- Lift-out holder for one glass sample tube in a centrifuge rotor. If the glass breaks, it keeps the liquid.
- Sizes in mm, measured down from the sleeve's mouth. Tube: up to 17 across and 25 g full, 105 long, its round end at 97. A rubber cushion, 2 thick in the middle, lies under it.
- Rotor: an 18.25 bore with a 22 counterbore, 8.5 deep, to hang in. The bore supports the sleeve's outer side down to 59; below that it hangs free.
- Position: mouth centred 30.5 from the rotor's axis, leaning 38° with the tip outward. The rotor's skirt is at radius 95.2 and must not be touched.
- Speed 6,000 rpm.
- Blood, urine, 70% ethanol, and an autoclave at 121 °C.
- Eight per machine, 16,000 a year.

Thin stainless tube suits this best: 304 stands the samples and the autoclave, and 18 x 0.4 mm gives a 17.2 mm bore for 17 mm glass. The tube is cut and polished, its tip spun shut without a seam, and the bead and mouth are rolled.

The 21.5 mm bead ends 8.5 mm down and rests on the counterbore's step. The floor is at 99 mm, which leaves 2 mm for the cushion. From 91 mm down the tip narrows. At full width its corner would reach a radius of 30.5 + 99.4 sin 38° + 9 cos 38° = 99 mm and hit the skirt.

The free end carries about 17 g at 79 mm: 0.017 x 0.079 x 628² = 530 N, of which 420 N acts crosswise. With a 20 mm lever it bends the tube with 420 x 20/95 = 88 MPa, under half of 304's yield of about 210 MPa.

The mouth flares to 18.6 mm, so the glass finds its way in.

The model, in FreeCAD:

```python
"""Sleeve. Thin tube with its tip spun shut, and a rolled bead and flare."""

import math

import FreeCAD as App
import Part
from FreeCAD import Vector

SLEEVE_BORE = 17.2
SLEEVE_T = 0.4
SLEEVE_L, SLEEVE_STRAIGHT, SLEEVE_TIP_R, SLEEVE_CORNER, SLEEVE_FLARE = 99, 91, 3, 2, 0.7
BEAD_D, BEAD_FROM, BEAD_TO = 21.5, 3.8, 8.5  # the sleeve hangs on its bead


def line(start, end):
    return Part.LineSegment(start, end).toShape()


def rounded(before, corner, after, radius):
    """The arc that rounds a corner, with its start and end points."""
    u = (before - corner).normalize()
    v = (after - corner).normalize()
    half = u.getAngle(v) / 2
    start = corner + u * (radius / math.tan(half))
    end = corner + v * (radius / math.tan(half))
    middle = corner + (u + v).normalize() * (radius / math.sin(half) - radius)
    return start, Part.Arc(start, middle, end).toShape(), end


def profile(wall):
    """One side of the wall in the XZ plane: its edges from the tip to the mouth, and both ends."""
    r, less, floor, corner = SLEEVE_BORE / 2 + wall, SLEEVE_T - wall, -SLEEVE_L - wall, SLEEVE_CORNER + wall
    a, b = Vector(r, 0, -BEAD_FROM - less), Vector(r, 0, less - BEAD_TO)
    bead = Vector(BEAD_D / 2 - less, 0, -(BEAD_FROM + BEAD_TO) / 2)
    tip = Vector(0, 0, floor)
    tip_corner = Vector(SLEEVE_TIP_R + wall / 2, 0, floor)
    shoulder = Vector(r, 0, -SLEEVE_STRAIGHT - 0.3 * wall)
    neck = Vector(r, 0, -4 * SLEEVE_FLARE)
    mouth = Vector(r + SLEEVE_FLARE, 0, 0)

    p1, tip_arc, p2 = rounded(tip, tip_corner, shoulder, corner)
    p3, shoulder_arc, p4 = rounded(tip_corner, shoulder, b, corner)
    edges = [
        line(tip, p1),
        tip_arc,
        line(p2, p3),
        shoulder_arc,
        line(p4, b),
        Part.Arc(b, bead, a).toShape(),
        line(a, neck),
        line(neck, mouth),
    ]
    return edges, tip, mouth


outer, outer_tip, outer_mouth = profile(SLEEVE_T)
inner, inner_tip, inner_mouth = profile(0)

outline = Part.Wire(
    outer + [line(outer_mouth, inner_mouth)] + inner[::-1] + [line(inner_tip, outer_tip)]
)
sleeve = Part.Face(outline).revolve(Vector(0, 0, 0), Vector(0, 0, 1), 360)

result = sleeve
Part.show(result)
```
